Between the first gear and the output wheel of a small gauge motor, this gear reduces 6:1 on its input and drives another 6:1. It turns on a fixed 0.8 mm pin, 3.0 mm high, above a boss whose top is z = 0. Its driver is an 8-tooth pinion (module 0.19, 20 degrees, shift +0.7) 5.32 mm away at z = 0 to 0.9, and the output wheel has 48 teeth (module 0.25, 20 degrees, shift -0.7) 7.0 mm away at z = 0.9 to 1.7, loading the tooth with 0.67 N. Fixed iron lies at z = -0.2, both neighbours' wheels pass overhead at z = 0.9, the air can be damp and reach 105 °C, and 300,000 are needed each year.

Only 0.9 mm lies between the boss and the wheels overhead. The 48-tooth wheel is therefore 0.6 mm thick, which leaves 0.3 mm of running gap. I mould it in PA6, which fills a rim that thin.

PA6 swells in damp air, so the wheel's teeth are thinned for 0.066 mm of backlash. The next 6:1 stage divides that play before it reaches the output.

The output wheel's 48 teeth at 6:1 call for an 8-tooth pinion. It is shifted outward by 0.7 module, which leaves 0.34 mm of wall between its roots and the 0.82 mm bore. It runs up to z = 1.95, past the full face of the output wheel, so end play doesn't shorten the contact.

The mould parts at the wheel's underside. The gate is there too, in a well 0.2 mm deep, because only 0.2 mm separates that face from the iron.

CAD program (CadQuery, mm):

```python
"""Right second gear."""

from math import acos, atan2, cos, degrees, pi, radians, sin, tan
import cadquery as cq

PIN_RUN = 0.02
LEAD_IN = 0.3
MARK_DEPTH, GATE_DEPTH = 0.08, 0.2  # ejector marks, and the wells that hide the gates' pips
TOOTH_DEPTH, ROOT_ROUND = 2.5, 0.25  # in modules
# teeth: module, count, shift, addendum, thinning, pressure angle
SECOND_WHEEL = (0.19, 48, -0.7, 1.25, 0.35, 20)
RIGHT_SECOND_PINION = (0.25, 8, 0.7, 0.8, 0, 20)
SECOND_Z = 2.9
SECOND_STEP = 3.5
RIGHT_SECOND_TOP = 4.85
SECOND_MARKS = (0.6, 2.5, 2)
GATE_WELL = (1.0, 1.95, 1)  # on the underside; like SECOND_MARKS: diameter, distance from the axis, count
SECOND_PIN = 0.8  # diameter


def polar(length, angle):
    return (length * cos(radians(angle)), length * sin(radians(angle)))


def toothed(teeth, z=0):
    """An involute outline at height z, with one tooth on +x."""
    m, count, shift, addendum, thinning, pressure_angle = teeth
    angle, step = radians(pressure_angle), 360 / count
    pitch_r = m * count / 2
    base_r, tip_r = pitch_r * cos(angle), pitch_r + m * (shift + addendum)
    root_r = tip_r - m * TOOTH_DEPTH
    at_base = (pi / 2 + 2 * shift * tan(angle) - thinning) / count + tan(angle) - angle
    foot_r = root_r + m * ROOT_ROUND
    first, last = (tan(acos(base_r / r)) for r in (max(base_r, foot_r), tip_r))
    rolls = [first + (last - first) * f for f in (0, 0.4, 0.62, 0.82, 1)]
    flank = [(base_r * (1 + t * t) ** 0.5, degrees(at_base - t + atan2(t, 1))) for t in rolls]
    foot_angle = flank[0][1]

    outline = cq.Workplane("XY", origin=(0, 0, z)).moveTo(*polar(foot_r, -foot_angle))
    for k in range(count):
        middle = k * step
        rising = [polar(r, middle - a) for r, a in flank]
        falling = [polar(r, middle + a) for r, a in reversed(flank)]
        if foot_r < base_r:
            outline = outline.lineTo(*rising[0])
        outline = (
            outline.threePointArc(rising[1], rising[2])
            .threePointArc(rising[3], rising[4])
            .lineTo(*falling[0])
            .threePointArc(falling[1], falling[2])
            .threePointArc(falling[3], falling[4])
        )
        if foot_r < base_r:
            outline = outline.lineTo(*polar(foot_r, middle + foot_angle))
        outline = outline.threePointArc(
            polar(root_r, middle + step / 2), polar(foot_r, middle + step - foot_angle)
        )
    return outline.close()


def marks(sizes, z):
    """The round gate or ejector marks on a gear's face."""
    d, radius, count = sizes
    return cq.Workplane("XY", origin=(0, 0, z)).polarArray(radius, 0, 360, count).circle(d / 2)


def bore(d, height, mouth=LEAD_IN):
    """A bore that runs up from z = 0, with a lead-in at its mouth."""
    return (
        cq.Workplane("XZ")
        .polyline([(0, 0), (d / 2 + mouth, 0), (d / 2, mouth), (d / 2, height), (0, height)])
        .close()
        .revolve(360, (0, 0), (0, 1))
    )


wheel = SECOND_WHEEL
pinion = RIGHT_SECOND_PINION
heights = (SECOND_Z, SECOND_STEP, RIGHT_SECOND_TOP)
pin = SECOND_PIN
mark_sizes = SECOND_MARKS

foot, step, top = heights
result = (
    toothed(wheel)
    .extrude(step - foot)
    .union(toothed(pinion, step - foot).extrude(top - step))
    .cut(marks(mark_sizes, step - foot).extrude(-MARK_DEPTH))
    .cut(marks(GATE_WELL, 0).extrude(GATE_DEPTH))
    .cut(bore(pin + PIN_RUN, top - foot))
)
```
